A mains generator needs its lid, 20,000 a year. Operators press keys on it, wipe it and stand 2 kg bottles on its glass. Datum: x centreline, y from the generator's rear, z from the bench, in mm.
- Tub rim: 273.4 x 342.2, z 40 to 42, centred at y 175; tapping screws 2.9 x 9.5 from below at (±123,13), (0,14), (±129,231), (0,332), (±100,332).
- Glass: 235 x 235 x 4, centred at (0,136.5).
- Panel board: upper side z 50.3; tapping screws 2.9 x 8 from below at (±18,289), (±75,289), (±99,265).
- Seven switches: y 301, x -90 to 90; stems end at z 57.3, travel 0.25, 1.6 N.
- Digits at (0,271); five lamps at y 271, x 45 to 85.
- Film 220 x 58 x 0.2, centred at (0,285), over a lens 120 x 26 x 0.5 at (30,271).
- Fan: 80 square, centre (11,190), top z 39. It feeds a sink 44 wide, centred on x 11, top z 49.6, whose near end is at y 130.
- Room: 330 x 400 x 75.

One moulding has to be lid, keyboard and air duct. ABS V0 insulates and resists fire; the wall is 2.5 mm.

The deck under the glass is sunk 1.5 mm inside a rim. The glass rests on the rim, and the hollow takes the silicone. The sprue stands in this deck and is drilled out, so the glass hides the mark.

Each switch lies under a tongue 12 mm wide, freed by a 1 mm slot and thinned to 1 mm over 10 mm at its root. With 0.2 mm of play and 0.25 mm of travel, the key moves 0.45 mm, which costs about 1 N on top of the switch's 1.6 N. The film lies in a shallow recess and covers every slot.

A wall hangs from the roof round the fan and narrows to the width of the sink, which steers the air onto the fins. It runs along the mould's pull and needs no slide. Bosses for the case and panel screws hang the same way.

CAD program (CadQuery, mm):

```python
"""Top frame."""

import math
import cadquery as cq

WIDTH, LENGTH, FRAME_WALL = 280, 350, 2.5
SKIRT_Z, CHEEK_Z, CROWN_Z, DECK_Z = 40, 54, 57, 60
ROLL, SHOULDER = 32, 14  # rolled ends, sloping side strips
PLATE = 235
PLATE_R = 8
PLATE_Y = 136.5
BED, BED_RIM = 1.5, 3.5  # the deck is sunk inside a rim, for the plate's bead of silicone
SPRUE_AT, SPRUE_HOLE = (0, LENGTH / 2), 6  # the sprue is drilled out, so that the plate lies on the rim alone
LAND_W, LAND_END = 228, 317
FILM_W, FILM_L, FILM_T, FILM_R, FILM_Y = 220, 58, 0.2, 3, 285
KEYS = [(30 * k, 301) for k in range(-3, 4)]
TONGUE_W, TONGUE_ROOT, TONGUE_TIP, TONGUE_SLOT = 12, 15, 6, 1  # a tongue of the deck covers each key; root and tip from the key's middle
HINGE_L, HINGE_T = 10, 1  # its thinned root gives at about 1 N
LAMPS = [(45 + 10 * k, 271) for k in range(5)]
DISPLAY, DISPLAY_AT, LAMP_D = (52, 21), (0, 271), 4
LENS = (120, 26)
LENS_T = 0.5
LENS_AT = (30, 271)
RIM_Z = 42
WELLS = [(-123, 13), (0, 14), (123, 13), (-129, 231), (129, 231)]
CASE_SCREWS = WELLS + [(x, 332) for x in (-100, 0, 100)]  # the three under the nose
BOSS_R = 3
PILOT = 2.3
PCB_T = 1.6
BOARD_AT = cq.Vector(-5, 91, 15)
SINK_W, SINK_L, SINK_H, SINK_AT = 44, 56, 33, (16, 11)
FLANK = 4.5
KEY_H = 7
KEY_PLAY = 0.2
PANEL_AT = cq.Vector(0, FILM_Y, DECK_Z - FRAME_WALL - KEY_PLAY - KEY_H - PCB_T)
PANEL_HOLES = [(x, 4) for x in (-75, -18, 18, 75)] + [(-99, -20), (99, -20)]
FAN = 80
FAN_T = 25
FAN_AT = cq.Vector(BOARD_AT.x + SINK_AT[0], 190, 14)
GUIDE_T, GUIDE_Z = 1.7, 24  # the air guide's root and its lowest edge


def pin(r, start, end, draft=1.0):
    """A cone about z with radius r at height start, widening toward end by the draft."""
    wide = r + (end - start) * math.tan(math.radians(draft))
    return cq.Solid.makeCone(r, wide, end - start, cq.Vector(0, 0, start))


def block(width, length, r, start, end, draft=1.0):
    """A rounded block with these sizes at height start, widening toward end by the draft."""
    more = abs(end - start) * math.tan(math.radians(draft))
    sections = []
    for grow in (0, more):
        section = cq.Sketch().rect(width + 2 * grow, length + 2 * grow)
        sections.append(section.vertices().fillet(r + grow) if r else section)
    return (
        cq.Workplane(origin=(0, 0, start))
        .placeSketch(sections[0], sections[1].moved(cq.Location(cq.Vector(0, 0, end - start))))
        .loft(ruled=True)
    )


def crown(wall):
    """The frame's body: rolled at both ends, with a shoulder that falls to each flat cheek."""
    sections = []
    for side, inset, top in ((-1, wall, CHEEK_Z), (-1, SHOULDER, CROWN_Z), (1, SHOULDER, CROWN_Z), (1, wall, CHEEK_Z)):
        cheek = top == CHEEK_Z
        end = LENGTH / 2 - wall - 0.5 * cheek
        flat, high = LENGTH / 2 - ROLL, top - wall - SKIRT_Z
        plane = cq.Plane((side * (WIDTH / 2 - inset), LENGTH / 2, SKIRT_Z), (0, 1, 0), (1, 0, 0.04 * side * cheek))
        sections.append(
            cq.Workplane(plane)
            .moveTo(-end, 0)
            .bezier([(2 - end, high), (-flat, high)], includeCurrent=True)
            .lineTo(flat, high)
            .bezier([(end - 2, high), (end, 0)], includeCurrent=True)
            .close()
            .val()
        )
    body = cq.Workplane(obj=cq.Solid.makeLoft(sections, True)).clean()
    if not wall:
        body = body.edges().filter(lambda e: abs(e.Center().x) > WIDTH / 2 - 1 and e.Center().z > SKIRT_Z + 1).fillet(2)
    return body


def tongue(grow, depth):
    """A key's tongue, cut from the deck down to this depth and grown at its tip and sides."""
    return (
        cq.Workplane(origin=(0, -TONGUE_ROOT, DECK_Z - depth))
        .box(TONGUE_W + 2 * grow, TONGUE_ROOT + TONGUE_TIP + grow, depth, centered=(True, False, False))
        .edges("|Z and >Y")
        .fillet(1.5 + grow)
    )


def frame_outside():
    depth = FRAME_WALL + 0.5
    plinth = block(PLATE - 0.5, PLATE - 0.5, PLATE_R, DECK_Z, CHEEK_Z, 2)
    land = block(LAND_W, 80, 5, DECK_Z, CROWN_Z - 0.5, 25)  # key land
    film = block(FILM_W + 0.6, FILM_L + 0.6, FILM_R + 0.3, DECK_Z - FILM_T, DECK_Z + 1)
    lens = block(LENS[0] + 0.6, LENS[1] + 0.6, FILM_R, DECK_Z - FILM_T - LENS_T, DECK_Z)
    bed = block(PLATE - 2 * BED_RIM, PLATE - 2 * BED_RIM, PLATE_R - BED_RIM, DECK_Z - BED, DECK_Z + 1)
    tongue_slot = tongue(TONGUE_SLOT, depth).cut(tongue(0, depth))  # the U that frees a key's tongue
    lamps = cq.Workplane(origin=(0, 0, DECK_Z)).pushPoints(LAMPS).circle(LAMP_D / 2).extrude(-depth)
    display = block(*DISPLAY, 1, DECK_Z, DECK_Z - depth, 0)
    return (
        crown(0)
        .union(plinth.translate((0, PLATE_Y, 0)))
        .edges(">Z")
        .fillet(1)
        .union(land.translate((0, LAND_END - 40, 0)))
        .cut(film.translate((0, FILM_Y, 0)))
        .cut(lens.translate((*LENS_AT, 0)))
        .cut(bed.translate((0, PLATE_Y, 0)))
        .cut(cq.Workplane().pushPoints(KEYS).eachpoint(tongue_slot.val()))
        .cut(lamps)
        .cut(display.translate((*DISPLAY_AT, 0)))
    )


def frame_room():
    roof = DECK_Z - FRAME_WALL
    panel_top = PANEL_AT.z + PCB_T
    plinth = block(PLATE - 5.5, PLATE - 5.5, PLATE_R - 2.5, roof, 50, 2)
    land = block(LAND_W - 3, 79, 4, roof, 53, 25)
    deck = block(PLATE - 3, PLATE - 3, PLATE_R - 1.5, roof - BED, DECK_Z)  # under the sunk deck
    hinge = block(TONGUE_W + 3 * TONGUE_SLOT, HINGE_L, 0, DECK_Z - FILM_T - HINGE_T, roof - 1)
    hinges = [(x, y - TONGUE_ROOT + HINGE_L / 2) for x, y in KEYS]
    room = (
        crown(FRAME_WALL)
        .union(plinth.translate((0, PLATE_Y, 0)))
        .union(land.translate((0, LAND_END - 41, 0)))
        .cut(deck.translate((0, PLATE_Y, 0)))
        .union(cq.Workplane().pushPoints(hinges).eachpoint(hinge.val()))
    )
    for places, z in ((CASE_SCREWS, RIM_Z), ([(x, y + PANEL_AT.y) for x, y in PANEL_HOLES], panel_top)):
        boss = pin(BOSS_R, z, roof + 1, 0.6).cut(pin(PILOT / 2 + 0.05, z, roof + 1, -0.55))
        room = room.cut(cq.Workplane().pushPoints(places).eachpoint(boss))  # bosses
    return room


def air_guide():
    """A wall that hangs from the roof round the fan and narrows onto the heat sink's fins."""
    top, half = DECK_Z - BED - FRAME_WALL + 0.5, FAN / 2 + 1.5
    mouth = BOARD_AT.y + SINK_AT[1] + SINK_L / 2 + GUIDE_T + 1 - FAN_AT.y
    points = [(SINK_W / 2, mouth), (half, -half), (half, half), (-half, half), (-half, -half), (-SINK_W / 2, mouth)]
    inside = cq.Wire.makePolygon([cq.Vector(x, y, top) for x, y in points], close=True)
    thinning = (top - GUIDE_Z) * math.tan(math.radians(0.55))  # on each side of the wall
    down = cq.Location(cq.Vector(0, 0, GUIDE_Z - top))
    outer = cq.Solid.makeLoft(
        [inside.offset2D(GUIDE_T, "arc")[0], inside.offset2D(GUIDE_T - thinning, "arc")[0].moved(down)], True
    )
    inner = cq.Solid.makeLoft([inside, inside.offset2D(thinning, "intersection")[0].moved(down)], True)
    sink = block(SINK_W - FLANK, 10, 0, BOARD_AT.z + PCB_T + SINK_H, GUIDE_Z - 1)
    fan = block(2 * FAN, FAN + 10, 0, FAN_AT.z + FAN_T - 2, GUIDE_Z - 1)
    return (
        cq.Workplane(obj=outer)
        .cut(cq.Workplane(obj=inner))
        .cut(sink.translate((0, mouth, 0)))
        .cut(fan.translate((0, 5, 0)))
        .translate((FAN_AT.x, FAN_AT.y, 0))
    )


sprue = cq.Workplane(origin=(*SPRUE_AT, DECK_Z)).circle(SPRUE_HOLE / 2).extrude(-BED - FRAME_WALL - 1)

result = frame_outside().cut(frame_room()).union(air_guide()).cut(sprue)
```
